A robotic thumb's outer segment is a metal channel, 17.2 mm wide outside and 14 mm inside, open toward the gripping side; it needs a cover there that helps to grip. Measure x along the thumb from the segment's hinge and z toward the gripping side. The channel's upper edge runs from (2.8, -2) through (18.6, 3.2) to (22.3, 3.5), where it falls away; the thumb tip begins at x = 23.7. At the hinge end the plates step up from (2.8, -2) to (3.8, 3.9), with a 1.8 mm radius in the corner. The end of a 10 mm round motor lies inside, its top sloping from (2.9, 5.8) to (12.6, 0.9) with the thumb open, and sinking as it curls. The thumb presses with up to 12 N. The cover must come off without damage to reach the parts below. Used indoors, 300 a year.

The cover is a thin saddle with textured skin and laps inside, a shape that prints in one piece; 300 a year does not call for a mould. It is printed on end in dark tough resin and left unpainted.

Walls are 1.3 mm at the sides and 1.7 mm on the gripping face, which takes the pinch. That face slopes down toward the tip, and the hollow under it clears the motor's end.

A butt joint on 1.6 mm metal edges would hold little glue. Two skirts therefore reach down inside the channel's plates, 13.8 mm over their outsides, which leaves 0.1 mm for glue on each side. They stand 12.1 mm apart and pass the motor. A silicone that peels bonds them, so the cover can be lifted off.

Eight staggered rows of pimples, 0.3 mm high and 2.4 mm apart in each row, roughen the gripping face.

The model, in build123d:

```python
"""Thumb outer cover."""

from math import acos, atan, cos, degrees, dist, radians, sin, tan
from build123d import *

GLUE_GAP = 0.1
PIMPLE_D, PIMPLE_HEIGHT, PIMPLE_PITCH = 1.1, 0.3, 2.4
THUMB_INSIDE = 14
THUMB_COVER_WALL = 1.3
THUMB_COVER_ROOF = 1.7
THUMB_OUTER_ROWS = [(-9, -13.5, 12, 8.6, 3.6, 2.6), (27, -11.8, 5, 8.6, 3.6, 2.6)]
THUMB_OUTER_COVER = [(8, 12), (3.8, 3.9), (2.8, -2, 1.8), (18.6, 3.2), (23.2, 3.6), (23.2, 12)]
CRADLE_GAP = 12.1


def outline(corners):
    """A face from its corners, each sharp or rounded."""
    points, path = [Vector(c[0], c[1]) for c in corners], []
    for k, corner in enumerate(corners):
        at = points[k]
        if len(corner) == 2:
            path.append([at])
            continue
        back, on = (points[k - 1] - at).normalized(), (points[(k + 1) % len(points)] - at).normalized()
        half = acos(back.dot(on)) / 2
        run, rise = corner[2] / tan(half), corner[2] / sin(half) - corner[2]
        path.append([at + back * run, at + (back + on).normalized() * rise, at + on * run])
    edges = []
    for part, following in zip(path, path[1:] + path[:1]):
        if len(part) == 3:
            edges.append(Edge.make_three_point_arc(*part))
        if (part[-1] - following[0]).length > 1e-6:
            edges.append(Edge.make_line(part[-1], following[0]))
    face = Face(Wire(edges))
    return face if face.normal_at().Z > 0 else -face


def as_face(shape):
    return outline(shape) if isinstance(shape, list) else shape


def along_y(shape, y0, y1, mode=Mode.ADD):
    """Extrudes an (x, z) sketch."""
    return extrude(Plane.XZ.offset(-y0) * as_face(shape), y1 - y0, dir=(0, 1, 0), mode=mode)


def across(shape, width=120, mode=Mode.ADD):
    """Extrudes an (x, z) sketch evenly to both sides."""
    return along_y(shape, -width / 2, width / 2, mode)


def both_sides(shape, inside, outside, mode=Mode.ADD):
    """Extrudes an (x, z) sketch on each side, between two widths."""
    along_y(shape, inside / 2, outside / 2, mode)
    along_y(shape, -outside / 2, -inside / 2, mode)


def pimples(rows, count):
    """Staggered grip pimples; each row is (x, z, the angle of the surface's normal)."""
    cones = []
    for k, (x, z, angle) in enumerate(rows):
        normal, n = Vector(cos(radians(angle)), 0, sin(radians(angle))), count - k % 2
        for j in range(n):
            foot = Vector(x, (j - (n - 1) / 2) * PIMPLE_PITCH, z) - normal * PIMPLE_HEIGHT
            cones.append(Solid.make_cone(PIMPLE_D * 0.7, PIMPLE_D * 0.3, 2 * PIMPLE_HEIGHT, Plane(foot, x_dir=(0, 1, 0), z_dir=normal)))
    add(cones)


def in_line(start, end, count, angle):
    return [(start[0] + (end[0] - start[0]) * k / (count - 1), start[1] + (end[1] - start[1]) * k / (count - 1), angle) for k in range(count)]


def even(rows, count, sizes=4):
    """Rows at even steps, on curves that pass through the given ones without overshoot."""
    steps = [dist(a[:sizes], b[:sizes]) for a, b in zip(rows, rows[1:])]
    rates = [[(v - u) / h for u, v in zip(a, b)] for a, b, h in zip(rows, rows[1:], steps)]
    slopes = [rates[0], *([2 * p * q / (p + q) if p * q > 0 else 0 for p, q in zip(a, b)] for a, b in zip(rates, rates[1:])), rates[-1]]
    out = []
    for i in range(count):
        s, k = i * sum(steps) / (count - 1), 0
        while k < len(steps) - 1 and s > steps[k]:
            s, k = s - steps[k], k + 1
        t, h = s / steps[k], steps[k]
        out.append([(1 + 2 * t) * (1 - t) ** 2 * a + t * (1 - t) ** 2 * h * p + t * t * (3 - 2 * t) * b + t * t * (t - 1) * h * q
                    for a, b, p, q in zip(rows[k], rows[k + 1], slopes[k], slopes[k + 1])])
    return out


def limb(rows, wall=0, at=Plane.XY):
    """A finger-shaped solid through limb rows; with `wall`, the room inside it."""
    sections = []
    for z, back, front, half, back_r, front_r in even(rows, 3 * len(rows) - 4) if len(rows) > 2 else rows:
        back, front, half, back_r, front_r = back + wall, front - wall, half - wall, back_r - wall, front_r - wall
        section = outline([(back, -half, back_r), (front, -half, front_r), (front, half, front_r), (back, half, back_r)])
        sections.append((at.offset(z) * section).outer_wire())
    return Solid.make_loft(sections)


def thumb_limb(rows, wall=0):
    return limb(rows, wall, Plane((0, 0, 0), x_dir=(0, 0, 1), z_dir=(1, 0, 0)))


def thumb_cover(rows, side, first, last, count):
    (x0, _, z0, *_), (x1, _, z1, *_) = rows
    slope = (z1 - z0) / (x1 - x0)
    with BuildPart() as cover:
        add(thumb_limb(rows))
        across(side, mode=Mode.INTERSECT)
        add(Pos(0, 0, THUMB_COVER_WALL - THUMB_COVER_ROOF) * thumb_limb(rows, THUMB_COVER_WALL), mode=Mode.SUBTRACT)
        pimples(in_line((first, z0 + slope * (first - x0)), (last, z0 + slope * (last - x0)), count, 90 + degrees(atan(slope))), 4)
    return cover.part


with BuildPart() as cover:
    add(thumb_cover(THUMB_OUTER_ROWS, THUMB_OUTER_COVER, 8.5, 21.5, 8))
    # skirts that lap the side plates
    both_sides([(7, -0.3), (15, 2.3), (15, 6), (7, 7.5)], CRADLE_GAP, 15)
    both_sides([(7, -2.6), (15, 0), (15, 3), (7, 3)], CRADLE_GAP, THUMB_INSIDE - 2 * GLUE_GAP)

result = cover.part
```
